This is the cover of a 49 g indoor quadcopter. Datum: the craft's middle at floor level, y forward, z up.
- Meets the lower shell at z = 20, along an X with tips of 5.2 radius round (±33, ±33).
- Screws 1.4 x 5 come from below at (±15.7, ±19), heads at z = 17.6. Recesses there, 3.3 wide, reach down to 18.5.
- Steadies four motor cans, 7 wide, tops at 26.2. Long cans mustn't lift it. Propeller hubs, 3.6 wide, reach down to 27.2.
- Guard hooks 1.4 wide bear at z = 20.8, reaching to 4.75 from each motor axis on both sides, with about 20 N a corner.
- Light guides, 2.2 wide with 3.4 flanges, seat at (±10, 11.9), z = 23.2.
- A 5 mm foam sticks at (7, 3.5), z = 24.8.
- A nose 11.7 wide fills the front ahead of y = 18.5, up to 23.35.
- A cell tray slides in through the tail from behind. Its tower and plug, 9.2 wide, reach up to 19.8, and a 0.8 barb in the lower shell's floor can lift them on the way.
- 100,000 a year.

Most of what this cover meets lies inside it, so it can be one ABS moulding, parted at the rim, with the inner fittings drawn downward. Walls are mostly 1.0 mm.

A pod slips over each can with a 7.1 mm bore that widens downward. Its lip lies at 26.6, 0.4 above the can, so a long can doesn't hold the cover up. A 5.6 mm opening clears the propeller's hub.

The screw bosses are 3 mm thick and run 1.5 mm below the rim into the recesses. That locates the cover and gives the screws about 4 mm of plastic. Notches beside each pod form the hooks' ledges at 20.8, and the pod's wall runs down to the rim behind them to back them up.

Inside are two bored seats for the light guides, a ring for the foam and a rib that comes down on the nose. An arch in the tail's rim, cut up to 20.6, lets the tray's tower and plug pass.

The part in build123d (millimetres):

```python
"""Upper shell."""

import functools
import math
from itertools import accumulate
from build123d import *

ROTOR_AT = 33  # each axis from the middle, in x and in y
CORNERS = [(-1, 1), (1, 1), (1, -1), (-1, -1)]  # front left, front right, rear right, rear left
WALL = 1.0
DRAFT = 1.0
RIB = 0.9
SEAM = 20  # height at which the shells meet
TIP_R = 5.2  # arm tip round each motor
RIM_NOSE = [(0, 27.7, 2.9), (3, 26.6, 2.9), (5.6, 25.2, 2.8), (8.6, 24, 2.5), (12.2, 22.7, 2.1), (16.5, 23.8, 1.8), (20, 25.5, 1.6), (23.4, 27.8, 1.6), (25.9, 30.4, 1.6), (27.6, 34.2, 1.6)]
RIM_WAIST = [(34.2, 27.6, 1.6), (30.4, 26.1, 1.6), (27.5, 23.7, 1.6), (24, 20.3, 1.6), (20.8, 16.9, 1.7), (18, 13.5, 2), (16.2, 10.6, 2.4), (15.9, 8, 2.6), (15.9, 3, 2.6), (15.6, -2.5, 2.5),
             (15.3, -7.3, 2.3), (16, -10.4, 2.1), (18.2, -13.8, 1.9), (21.1, -17.2, 1.7), (24.4, -20.6, 1.6), (27.6, -23.6, 1.6), (30.6, -26, 1.6), (34.2, -27.6, 1.6)]
RIM_TAIL = [(27.6, -34.2, 1.6), (26, -30.2, 1.6), (23.4, -27.4, 1.6), (20, -25.4, 1.7), (16.5, -24.3, 1.9), (12.6, -24, 2.1), (9.7, -25.3, 2.3), (6.4, -27.1, 2.4), (3, -27.7, 2.4), (0, -27.8, 2.4)]
TIP_BEVEL = 1.6
RIM_BREAKS = [4, 13, 24, 38, 47]  # the sides' faces meet beside the nose, at the tips, at the waist and beside the tail
BEVEL = [(0, 0), (1.5, 0.14), (3, 0.62), (4.5, 0.92), (6, 1)]  # distance from the seam, share of the bevel's width
CROWN = 29  # top of the canopy
CANOPY_HALF, CANOPY_FALL = 13, 4.6  # it falls so far over this half width
CANOPY_REACH, CANOPY_END_FALL = 25.5, 4.9  # and so far over this half length
ARM_ROOT, ARM_ROOT_TOP, ARM_SLOPE = 20, 24.4, 0.06  # the arms' backs sink from the root outward
ARM_CROWN = 0.035  # curvature across an arm's back
BLEND = 1.2  # between canopy and arms
BAND = [(27, 6.1), (23, 5.7), (18, 5.2), (12, 4.7), (5, 4.3), (-3, 3.9), (-10, 3.5), (-17, 3.1), (-23, 2.8), (-27, 2.6)]  # raised band along the middle: y, half width
BAND_RISE = 0.3
RIDGE = [(4, 15.4, 0.4), (5.2, 15.3, 0.4), (6.3, 15, 0.5), (7.1, 14.2, 0.6), (7.6, 12.9, 0.7), (7.9, 10.9, 0.7), (8, 8, 0.7), (8.1, 4, 0.7), (8.2, -1, 0.7), (8.3, -6, 0.6), (8.4, -13, 0.5)]  # x, y, radius
EYE = [(15.6, 8.5, 0.4), (15.1, 8.8, 1.3), (14, 9.3, 1.8), (12.2, 9.9, 2), (10, 10.1, 2), (7.5, 9.9, 1.7), (5, 9.4, 1.2), (3, 8.9, 0.7), (1.4, 8.5, 0.3)]  # blister round each light: y, x, half width
EYE_RISE, EYE_SUNK = 0.6, 0.3
BEAD_R, BEAD_RISE = 0.3, 0.1  # fine beads along the bevel
BROW_BEADS, TAIL_BEADS = ((6.4, 10.6), [2.4, 3]), ((6.6, 12.4), [2.2, 2.75, 3.3])  # beside the nose and the tail: from and to in x, heights above the seam
POD_TOP, POD_R, POD_EDGE = 27.5, 4.45, 0.8
POD_DRAFT = 2.5
POD_EYE = 5.6  # opening over the motor's face
POD_RING_R, POD_RING_TOP, POD_RING_BLEND = 4.95, 23.2, 0.5  # the ring round its root
POD_LIP = 0.9
NOSE_STOP_Y, NOSE_STOP_W = 20.5, 6  # a rib that comes down on the nose
LIGHTS = [(-10, 11.9), (10, 11.9)]
LIGHT_D = 2.2
LIGHT_SEAT = 23.2
LIGHT_PLAY = 0.2
BELLY = 4
FLOOR = BELLY + WALL
CUP_PLAY = 0.1
MOUTH, MOUTH_FROM = [(10.7, 0), (10, 14.4), (6, 17.5), (5.8, SEAM + 0.6)], -19.5  # the arch in the tail: half width, height; tower and plug pass it with the tray askew, or lifted by the barb
GRIP_Y, GRIP_TOP, GRIP_CORNER = -12.5, 12.5, 2  # behind and below this the lower shell is cut away, so that two fingers can draw the tray out; the cut doesn't reach this cover
VENT_W = 1.6
CATCH_W = 6
NOSE_HALF, NOSE_TOP = 6, 23.5  # height
NOSE_BOTTOM = 6.7
NOSE_BACK = 18.5
NOSE_PLAY = 0.15
SCREW_L = 5
PILOT_D = 1.1
BOSS_D = 3
SPIGOT = 1.5
SHELL_SCREWS = [(sx * 15.7, sy * 19) for sx, sy in CORNERS]
HOOK_W = 1.4
HOOK_BITE = 0.45
HOOK_PLAY = 0.1
HOOK_LEDGE = SEAM + 0.8
MOTOR_D = 7
BOARD_T = 0.8
FLIGHT_Z = SEAM
BAROMETER_AT, BAROMETER_PAD = (7, 3.5), (5, 5, 4)  # open-cell foam, stuck under the canopy; its bare face lies on the sensor
UPWARD = Vector(0, 0, 1)
UP = (Align.CENTER, Align.CENTER, Align.MIN)
DOWN = (Align.CENTER, Align.CENTER, Align.MAX)
PODS = [Location((sx * ROTOR_AT, sy * ROTOR_AT, 0), (0, 0, math.degrees(math.atan2(sy, sx)))) for sx, sy in CORNERS]  # +x points outboard


def tan(degrees):
    return math.tan(math.radians(degrees))


def polar(radius, degrees):
    return radius * math.cos(math.radians(degrees)), radius * math.sin(math.radians(degrees))


def pin(d, z0, z1, draft=DRAFT):
    """A round boss or core pin, d across at z0, that widens by its draft toward z1."""
    return Solid.make_cone(d / 2, d / 2 + abs(z1 - z0) * tan(draft), abs(z1 - z0), Plane((0, 0, z0), z_dir=(0, 0, z1 - z0)))


def rib(width, length, z0, z1):
    """A rib whose crest, width by length, lies at z0, drafted toward its root at z1."""
    grow = 2 * abs(z1 - z0) * tan(DRAFT / 2)
    return Solid.make_loft([Pos(0, 0, z0) * Wire.make_rect(width, length), Pos(0, 0, z1) * Wire.make_rect(width + grow, length + grow)], ruled=True)


def mirrored(half):
    """The corners of an outline whose right half is given."""
    return [*half, *((-x, y) for x, y in half[::-1])]


def contour(half, z, insets, breaks):
    """The closed, symmetric outline through half (nose to tail) at height z, each point moved in by its inset.
    It is one smooth curve, laid in lengths that meet at the points numbered in breaks."""
    ring = [Vector(p[0], p[1], z) for p in half] + [Vector(-p[0], p[1], z) for p in half[-2:0:-1]]
    after, before = ring[1:] + ring[:1], ring[-1:] + ring[:-1]
    ways = [((b - p).normalized() + (p - a).normalized()).normalized() for a, p, b in zip(before, ring, after)]
    spots = [p + way.cross(UPWARD) * inset for p, way, inset in zip(ring, ways, insets + insets[-2:0:-1])] * 2
    ends = sorted({k % len(ring) for k in (*breaks, *(-k for k in breaks))})
    lengths = []
    for first, last in zip(ends, ends[1:] + [ends[0] + len(ring)]):
        run = [0, *accumulate(((ring * 2)[k + 1] - (ring * 2)[k]).length for k in range(first, last))]
        lengths.append(Edge.make_spline(spots[first:last + 1], [ways[first], ways[last % len(ring)]], parameters=run, scale=False))
    return Wire(lengths)


def rim():
    def tip(sy, angles):
        return [(ROTOR_AT + x, sy * (ROTOR_AT + y), TIP_BEVEL) for x, y in (polar(TIP_R, a) for a in angles)]
    return RIM_NOSE + tip(1, range(135, -46, -30)) + RIM_WAIST + tip(-1, range(-45, 136, 30)) + RIM_TAIL


@functools.cache
def flanks(way, wall):
    """The bevelled sides of the X, above (1) or below (-1) the seam, wall inside the skin."""
    sections = []
    for k, (height, share) in enumerate(BEVEL):
        (h0, s0), (h1, s1) = BEVEL[max(k - 1, 0)], BEVEL[min(k + 1, len(BEVEL) - 1)]
        slope = (s1 - s0) / (h1 - h0)
        sections.append(contour(rim(), SEAM + way * height, [b * share + wall * math.hypot(1, b * slope) for _, _, b in rim()], RIM_BREAKS))
    return Solid.make_loft(sections)


def deck_height(x, y):
    """The top of the upper shell: the canopy's dome, blended into the crowned backs of the arms."""
    canopy = CROWN - CANOPY_FALL * abs(x / CANOPY_HALF) ** 2.6 - CANOPY_END_FALL * abs(y / CANOPY_REACH) ** 3
    x, y = math.hypot(x, 2), math.hypot(y, 2)
    along, across = (x + y) / math.sqrt(2), (y - x) / math.sqrt(2)
    arm = ARM_ROOT_TOP - ARM_SLOPE * (along - ARM_ROOT) - ARM_CROWN * across ** 2 / (1 + (across / 7) ** 2)
    return (canopy + arm + math.hypot(canopy - arm, BLEND)) / 2


def deck_slope(x, y):
    return deck_height(x + 0.5, y) - deck_height(x - 0.5, y), deck_height(x, y + 0.5) - deck_height(x, y - 0.5)


@functools.cache
def deck(wall):
    """All that lies under the top surface, wall below it."""
    stations = range(-40, 41, 2)
    net = [[(x, y, deck_height(x, y) - wall * math.hypot(1, *deck_slope(x, y))) for x in stations] for y in stations]
    return Solid.extrude(Face.make_surface_from_array_of_points(net, tol=0.01, min_deg=3), (0, 0, -14))


def band():
    """The raised band from nose to tail, with sloping edges."""
    sections = []
    for y, half in BAND:
        top, edge, foot = deck_height(0, y) + BAND_RISE, deck_height(half, y) + BAND_RISE, half - BAND_RISE + 1
        corners = [(half - BAND_RISE, y, edge), (foot, y, edge - 1), (-foot, y, edge - 1), (BAND_RISE - half, y, edge)]
        sections.append(Wire([Edge.make_three_point_arc(corners[-1], (0, y, top), corners[0]), *(Edge.make_line(a, b) for a, b in zip(corners, corners[1:]))]))
    return Solid.make_loft(sections)


def ridge():
    """The thin rib on the right of the canopy."""
    spots = [Vector(x, y, deck_height(x, y) - 0.45 * r) for x, y, r in RIDGE]
    ways = [spots[min(k + 1, len(spots) - 1)] - spots[max(k - 1, 0)] for k in range(len(spots))]
    return Solid.make_loft([Wire.make_circle(r, Plane(p, x_dir=w.cross(UPWARD).cross(w) * -1, z_dir=w)) for p, w, (_, _, r) in zip(spots, ways, RIDGE)])


def eye():
    """The teardrop blister round the right light."""
    widest = max(half for _, _, half in EYE)
    sections = []
    for y, x, half in EYE:
        lean = Vector(1, 0, deck_slope(x, y)[0])
        frame = Plane((x, y, deck_height(x, y) - EYE_SUNK * half / widest), x_dir=lean, z_dir=(0, -1, 0))
        sections.append(Wire([Edge.make_ellipse(half * lean.length, (EYE_RISE + EYE_SUNK) * half / widest, frame)]))
    return Solid.make_loft(sections)


def beads():
    """The fine beads on the right of the nose and of the tail."""
    made = []
    for end, ((start, stop), heights) in ((1, BROW_BEADS), (-1, TAIL_BEADS)):
        for height in heights:
            hits = [flanks(1, 0).find_intersection_points(Axis((start + (stop - start) * k / 6, end * ROTOR_AT, SEAM + height), (0, -end, 0))) for k in range(7)]
            skin = [max(found, key=lambda hit: end * hit[0].Y) for found in hits]
            spots = [point - normal * (BEAD_R - BEAD_RISE) for point, normal in skin]
            ways = [spots[min(k + 1, 6)] - spots[max(k - 1, 0)] for k in range(7)]
            made.append(Solid.make_loft([Wire.make_circle(BEAD_R, Plane(p, x_dir=w.cross(UPWARD).cross(w) * -1, z_dir=w)) for p, w in zip(spots, ways)]))
    return made


@functools.cache
def upper_form(wall=0.0):
    """The upper shell as one solid, or the room that lies wall inside it."""
    with BuildPart() as waste:
        with Locations((0, 0, SEAM + BEVEL[-1][0])):
            Box(90, 90, SEAM, align=DOWN)
        add(flanks(1, wall), mode=Mode.SUBTRACT)
    with BuildPart() as form:
        add(deck(wall))
        if not wall:
            add(band())
        add(waste.part, mode=Mode.SUBTRACT)
        if not wall:
            for detail in (ridge(), eye()):
                add([detail, detail.mirror(Plane.YZ)])
            add([shape for bead in beads() for shape in (bead, bead.mirror(Plane.YZ))])
        if wall < WALL:
            pod = pin(2 * (POD_R - wall), POD_TOP - wall, SEAM, POD_DRAFT)
            if not wall:
                blend = Pos(0, 0, POD_RING_TOP) * Solid.make_cone(POD_RING_R, POD_R, POD_RING_BLEND)
                pod = pod.fillet(POD_EDGE, pod.edges().group_by(Axis.Z)[-1]).fuse(pin(2 * POD_RING_R, POD_RING_TOP, SEAM), blend)
            with Locations(*PODS):
                add(pod)
    return form.part


def nose_window(play):
    """The block that the nose takes out of both shells, drafted for all three moulds."""
    half = [(NOSE_HALF - play - abs(z - SEAM) * tan(DRAFT), z) for z in (NOSE_BOTTOM, SEAM, NOSE_TOP - play)]
    with BuildPart() as window:
        with BuildSketch(Plane.XZ.offset(-NOSE_BACK)):
            Polygon(*mirrored(half), align=None)
        extrude(amount=-12, taper=DRAFT)
    return window.part


def pilot(mouth, depth):
    """The hole for a thread-forming screw, with its lead-in; depth is negative if it runs down."""
    lead_in = math.copysign(0.3, depth)
    return pin(PILOT_D - 0.05, mouth + depth, mouth, DRAFT / 2).fuse(pin(PILOT_D - 0.2, mouth + lead_in, mouth, 45))


def hook_notches():
    """The notch on each side of each pod, on whose floor a hook of the guard bears."""
    return [pod * Pos(0, side * (TIP_R - HOOK_BITE - HOOK_PLAY + WALL / 2)) * rib(HOOK_W + 0.5, WALL, HOOK_LEDGE, POD_TOP) for pod in PODS for side in (-1, 1)]


@functools.cache
def make_upper_shell():
    """The cover: no lead ends in it."""
    foam_top, foam_w = FLIGHT_Z + BOARD_T + BAROMETER_PAD[2], BAROMETER_PAD[0]
    with BuildPart() as fittings:
        with Locations(*SHELL_SCREWS):
            add(pin(BOSS_D, SEAM - SPIGOT, CROWN))
        with Locations(*LIGHTS):
            add(pin(LIGHT_D + 2 * RIB, LIGHT_SEAT, CROWN))
        with Locations(BAROMETER_AT):  # the ring that the barometer's foam is stuck to
            add(pin(foam_w, foam_top, CROWN))
            add(pin(foam_w - 2 * RIB - 0.2, CROWN, foam_top), mode=Mode.SUBTRACT)
        with Locations((0, NOSE_STOP_Y)):
            add(rib(NOSE_STOP_W, RIB, NOSE_TOP - NOSE_PLAY - (NOSE_STOP_Y - NOSE_BACK) * tan(DRAFT), CROWN))
        add(deck(WALL / 2), mode=Mode.INTERSECT)
        with Locations(*PODS):  # each pod's wall runs down to the seam, behind the ledges of the guard's hooks
            add(pin(2 * POD_RING_R - 0.2, SEAM, POD_RING_TOP - WALL / 2, DRAFT / 2))
    with BuildPart() as motor_room:  # slips over the can, which the lower shell grips
        add(pin(MOTOR_D + CUP_PLAY, POD_TOP - POD_LIP, SEAM - 1, 2 * DRAFT))
        add(pin(POD_EYE, POD_TOP - POD_LIP, POD_TOP + 1, 3 * DRAFT))
    with BuildPart() as shell:
        add(upper_form())
        add(upper_form(WALL), mode=Mode.SUBTRACT)
        add(nose_window(0), mode=Mode.SUBTRACT)
        add(bay_mouth(), mode=Mode.SUBTRACT)  # the arch's top lies in the tail's rim
        add(fittings.part)
        add(hook_notches(), mode=Mode.SUBTRACT)
        with Locations(*PODS):
            add(motor_room.part, mode=Mode.SUBTRACT)
        with Locations(*SHELL_SCREWS):
            add(pilot(SEAM - SPIGOT, SCREW_L - 0.4), mode=Mode.SUBTRACT)
        with Locations(*[(x, y, LIGHT_SEAT - 1) for x, y in LIGHTS]):
            Cylinder((LIGHT_D + LIGHT_PLAY) / 2, CROWN - LIGHT_SEAT, align=UP, mode=Mode.SUBTRACT)
    return shell.part


def bay_mouth():
    """The tail, open from below: an arch for the cell and the tray's tower, and a notch on each side for the fingers."""
    with BuildPart() as mouth:
        with BuildSketch(Plane.YZ.offset(CATCH_W / 2 + VENT_W / 2)) as notch:
            Polygon((GRIP_Y + GRIP_TOP * tan(10 * DRAFT), 0), (GRIP_Y, GRIP_TOP), (MOUTH_FROM - 12, GRIP_TOP), (MOUTH_FROM - 12, 0), align=None)
            fillet(notch.vertices().group_by(Axis.Y)[-1].sort_by(Axis.X)[-1], GRIP_CORNER)
        extrude(amount=12)
        mirror(about=Plane.YZ)
        with BuildSketch(Plane.XZ.offset(-MOUTH_FROM)) as arch:
            Polygon(*mirrored(MOUTH), align=None)
            fillet(arch.vertices().filter_by_position(Axis.Y, FLOOR, SEAM), 2)
        extrude(amount=14)
    return mouth.part


result = make_upper_shell()
```
